- First gear of the roll drive in a robot's wrist, on the overhung end of a shaft.
- Distances are from the face of the 6302 bearing that carries this end.
- Shaft: 15.012 mm across, projecting 36 mm, with a 5×5×14 key centred at 11 mm.
- Mating wheel: 34 teeth, module 2, 20°, 16 mm wide, at 26 to 42 mm. The axes are 52 mm apart and the ratio is 34:18.
- Another wheel, 56 mm across, turns on the mating wheel's axis at 6 to 22 mm and must stay clear.
- The housing wall is 32 mm from the pinion's axis.
- 20 N m peak, up to 4,340 rpm, reversing, in oil.
- 800 a year.

The ratio fixes 18 teeth, which are 40 mm over the tips. At 20 N m they carry 20 / 0.018 = 1.1 kN, about 110 MPa at the root of a 16 mm wide tooth. Case-hardened 16MnCr5 is chosen for wear at this speed more than for strength.

The key sits near the bearing and the teeth stand further out, so gear and hub are one piece. The hub is 28 mm across. It passes the neighbouring wheel with 52 − 28 − 14 = 10 mm to spare, and leaves 4.2 mm of steel over the keyway. Its last millimetre is 22 mm across and touches only the bearing's inner ring.

The bore is 14.98 mm, pressed on. The teeth reach 6 mm past the shaft's end, where the bore is simply empty.

The blank is turned, hobbed and broached. After hardening, the flanks are barrel-finished and the bore is ground.

The part in FreeCAD (millimetres):

```python
"""A4 pinion, along z. The bearing's face is at z = 474, and the brief's distances run from there toward lower z."""

import math
import FreeCAD as App
import Part
from FreeCAD import Vector

LEAD = 0.5
KEY_W = 5
KEY_SLOT = 2.3
HOUSING_FLOOR = 474
SPUR_M = 2
SPUR_W = 16
A4_TEETH = (18, 34)
A4_SPUR_X = 432
BACKLASH = 0.12
Z = Vector(0, 0, 1)


def sin(angle):
    return math.sin(math.radians(angle))


def cos(angle):
    return math.cos(math.radians(angle))


def polar(radius, angle, z):
    return Vector(radius * cos(angle), radius * sin(angle), z)


def stepped(start, *steps, bore=False, lead=LEAD):
    """The line of a shaft or bore from start through steps (diameter, end z), its free corners chamfered."""
    way, points = -1 if bore else 1, []
    for k, (d, end) in enumerate(steps):
        before, after = (way * (d - steps[j][0]) > 2 * lead if 0 <= j < len(steps) else True for j in (k - 1, k + 1))
        points += [(d - 2 * lead * way, start), (d, start + lead)] if before else [(d, start)]
        points += [(d, end - lead), (d - 2 * lead * way, end)] if after else [(d, end)]
        start = end
    return points


def half_section(outside, inside):
    points = [Vector(d / 2, 0, z) for d, z in [*outside, *inside[::-1]]]
    return Part.Face(Part.makePolygon([*points, points[0]]))


def keyway(bore, z0, z1, width=KEY_W, depth=KEY_SLOT):
    return Part.makeBox(bore / 2 + depth, width, z1 - z0, Vector(0, -width / 2, z0))


def flank(module, teeth, tip, backlash, pressure):
    """An involute flank from root to tip: (radius, degrees from the middle of the gap)."""
    pitch = module * teeth / 2
    base, root = pitch * cos(pressure), pitch - 1.25 * module

    def unrolled(radius):
        angle = math.acos(min(1, base / radius))
        return math.tan(angle) - angle

    radii = [root] + [base + (tip - base) * t for t in (0, 0.4, 1)]
    return [(r, math.degrees((math.pi * module / 2 + backlash) / 2 / pitch + unrolled(r) - unrolled(pitch))) for r in radii]


def tooth_gap(module, teeth, z, backlash=BACKLASH, pressure=20):
    """The gap between two teeth, lying on the x axis."""
    side = flank(module, teeth, module * (teeth / 2 + 1.15), backlash, pressure)
    left, right = ([polar(r, way * a, z) for r, a in side] for way in (1, -1))
    edges = [
        Part.LineSegment(right[0], left[0]).toShape(),
        Part.LineSegment(left[0], left[1]).toShape(),
        Part.Arc(left[1], left[2], left[3]).toShape(),
        Part.LineSegment(left[3], right[3]).toShape(),
        Part.Arc(right[3], right[2], right[1]).toShape(),
        Part.LineSegment(right[1], right[0]).toShape(),
    ]
    return Part.Face(Part.Wire(edges))


def tooth_gaps(module, teeth, z):
    """All gaps of a wheel that has a tooth on its x axis."""
    gap = tooth_gap(module, teeth, z)
    return [gap.rotated(Vector(0, 0, 0), Z, (k + 0.5) * 360 / teeth) for k in range(teeth)]


SPINDLE_D = 15
SPINDLE_HUB = SPINDLE_D - 0.02

module = SPUR_M
teeth = A4_TEETH[0]
z0 = A4_SPUR_X
z1 = A4_SPUR_X + SPUR_W
bore = SPINDLE_HUB

outside = stepped(z0, (module * (teeth + 2), z1), (28, HOUSING_FLOOR - 1), (22, HOUSING_FLOOR), lead=0.4)
inside = stepped(z0, (bore, HOUSING_FLOOR), bore=True)

# The seam lies in a tooth gap, so that every tooth keeps a whole tip
section = half_section(outside, inside).rotated(Vector(0, 0, 0), Z, 180 / teeth)
gear = section.revolve(Vector(0, 0, 0), Z, 360)
gear = gear.cut(keyway(bore, z0, HOUSING_FLOOR))
gear = gear.cut([gap.extrude(Z * (z1 - z0)) for gap in tooth_gaps(module, teeth, z0)])

result = gear
Part.show(result)
```
